This is the last gear of a toy rover's gearbox. It turns freely on the output shaft and drives it only while a sliding clutch is engaged.

Measure from the shaft axis and from the gear's back face, z = 0.
- Shaft: hexagonal steel, 1.8 mm across flats.
- Driver: 10 teeth, module 0.5, 20°, shifted +0.2, on a parallel shaft 9.3 mm away. Its teeth end at z = 1.5. The reduction is 2.7:1.
- Clutch: eight dogs, 18° wide, from 2.4 to 4.6 mm radius. When engaged, their tips are at z = 1.7 and the disc they stand on is at z = 3.9. It withdraws by 2.8 mm.
- A neighbouring gear of 3.1 mm radius runs 0.1 mm behind the back face.
- A spacer of 5.6 mm diameter stands on the driver's shaft from z = 1.6. It overlaps the gear's teeth and keeps the gear from following the clutch as that withdraws.

Torque is 3.7 mN·m, with peaks of 6.5, at 50 rpm and without grease. The clutch must engage whatever the angle. We need 100,000 a year.

The ratio asks for 27 teeth. They are shifted inward by 0.2 module to suit the driver, and the wheel is 1.5 mm thick, up to the end of the driver's teeth. Moulded acetal runs dry on both the steel and the driver. The 2.2 mm bore clears the hexagon's 2.08 mm corners.

Eight dogs, 18° wide, stand between the clutch's own. Together they fill 36° of each 45°, which leaves 9° of free play. They are 2.2 mm high, so they overlap by 2.0 mm and part by 0.8 mm when the clutch withdraws. The last 0.6 mm tapers to an edge, so dogs that meet head-on turn each other aside. At the peak, all eight share 6.5 / 3.5 = 1.9 N.

A 4.2 mm hub joins the dogs' roots and stays inside the clutch's dogs. The gate sits in a dimple at 4 mm radius, outside the neighbour that runs against the back.

CAD program (build123d, mm):

```python
"""Clutch gear."""

import math
from build123d import *

DRAFT = 1
LEAD = 0.3  # the hub's gap to the clutch's dogs
GATE_D, DIMPLE_D, DIMPLE_H = 0.7, 1.4, 0.3  # a gear's pin gate lies in a dimple, below the running face
GEAR_BORE = 2.2
FINE = 0.5
WHEEL_TEETH = 27
FINE_SHIFT = 0.2
WHEEL_W = 1.5
DOGS, DOG_R, DOG_H, DOG_POINT, DOG_ANGLE = 8, (2.4, 4.6), 2.2, 0.6, 18  # the dog clutch
GATE_R = 4  # the gate's distance from the axis, on the back face


def polar(radius, angle, centre=(0, 0)):
    return (centre[0] + radius * math.cos(math.radians(angle)), centre[1] + radius * math.sin(math.radians(angle)))


def slope(angle):
    return math.tan(math.radians(angle))


def upright(at, z=0):
    return Plane.XY.shift_origin((*at, 0)).offset(z)


def outline(corners, plane=Plane.XY, radius=0):
    with BuildSketch(plane) as sketch:
        area = sum(a[0] * b[1] - a[1] * b[0] for a, b in zip(corners, [*corners[1:], corners[0]]))
        Polygon(*(corners if area > 0 else corners[::-1]), align=None)
        if radius:
            fillet(sketch.vertices(), radius)
    return sketch.sketch


def turned(profile, plane=Plane.XY, mode=Mode.ADD):
    """Revolves (radius, height) corners about the plane's z axis."""
    revolve(outline(profile, Plane(plane.origin, x_dir=plane.x_dir, z_dir=-plane.y_dir)), Axis(plane.origin, plane.z_dir), mode=mode)


def stud(d, z0, z1, plane=Plane.XY, draft=0, lead=0, mode=Mode.ADD):
    """A round pin from z0 to z1 that narrows toward z1."""
    r, way = d / 2 - abs(z1 - z0) * slope(draft), math.copysign(1, z1 - z0)
    turned([(0, z0), (d / 2, z0), *([(r, z1 - way * lead), (r - lead, z1)] if lead else [(r, z1)]), (0, z1)], plane, mode)


def bore(d, z0, z1, plane=Plane.XY, draft=0, lead=0):
    """A hole from its mouth at z0 to z1."""
    r, way = d / 2 - abs(z1 - z0) * slope(draft), math.copysign(1, z1 - z0)
    turned([(0, z0), *([(d / 2 + lead, z0), (d / 2, z0 + way * lead)] if lead else [(d / 2, z0)]), (r, z1), (0, z1)], plane, Mode.SUBTRACT)


def gate_dimple(x, z, way):
    """The dimple round a pin gate in the face at z, with the gate's stub; way points into the piece."""
    bore(DIMPLE_D, z, z + way * DIMPLE_H, upright((x, 0)))
    stud(GATE_D, z + way * DIMPLE_H, z + way * DIMPLE_H / 3, upright((x, 0)))


def gear(teeth, module, z=0, shift=0, thinner=0.1, addendum=1, dedendum=1.25):
    """Outline of a 20 degree involute gear at height z, with a tooth on +x; thinner is the tooth's share of the backlash."""
    pitch, pressure = module * teeth / 2, math.radians(20)
    base, tip, root = pitch * math.cos(pressure), pitch + module * (addendum + shift), pitch - module * (dedendum - shift)
    foot = max(base, root)

    def half(r):
        roll = math.acos(base / max(r, base))
        return math.degrees((math.pi / 2 + 2 * shift * math.tan(pressure) - thinner / module) / teeth + math.tan(pressure) - pressure - math.tan(roll) + roll)

    flank = [foot, (foot + tip) / 2, tip]
    edges, step = [], 360 / teeth
    for a in (k * step for k in range(teeth)):
        rising, falling = [polar(r, a - half(r)) for r in flank], [polar(r, a + half(r)) for r in flank[::-1]]
        gap = [polar(root, a + half(root)), polar(root, a + step - half(root))]
        edges += [Edge.make_three_point_arc(*rising), Edge.make_line(rising[-1], falling[0]), Edge.make_three_point_arc(*falling), Edge.make_line(*gap)]
        if foot > root:
            edges += [Edge.make_line(falling[-1], gap[0]), Edge.make_line(gap[1], polar(foot, a + step - half(foot)))]
    return Face(Wire(edges)).moved(Pos(0, 0, z))


def teeth(face, z1, mode=Mode.ADD):
    extrude(face, z1 - face.center().Z, dir=(0, 0, 1), mode=mode)


def fine_wheel(z0, z1):
    teeth(gear(WHEEL_TEETH, FINE, z0, -FINE_SHIFT, 0.04), z1)


def dogs(z, way, angle, inner):
    """Narrow clutch dogs with pointed ends, which turn each other aside as they meet."""
    corners = [(inner, -1), (DOG_R[1], -1), (DOG_R[1], 1), (inner, 1)]
    with BuildPart() as dog:
        rows = [(0, DOG_ANGLE), (DOG_H - DOG_POINT, DOG_ANGLE), (DOG_H, 1)]
        loft([outline([(r, u * r * slope(width / 2)) for r, u in corners], Plane.XY.offset(z + way * h)) for h, width in rows], ruled=True)
    with PolarLocations(0, DOGS, angle):
        add(dog.part)


with BuildPart() as wheel:
    fine_wheel(0, WHEEL_W)
    stud(2 * (DOG_R[0] - LEAD), WHEEL_W, WHEEL_W + DOG_H, draft=DRAFT)
    dogs(WHEEL_W, 1, 0, DOG_R[0] - LEAD - 0.1)
    bore(GEAR_BORE, 0, WHEEL_W + DOG_H, lead=0.2)
    gate_dimple(GATE_R, 0, 1)

result = wheel.part
```
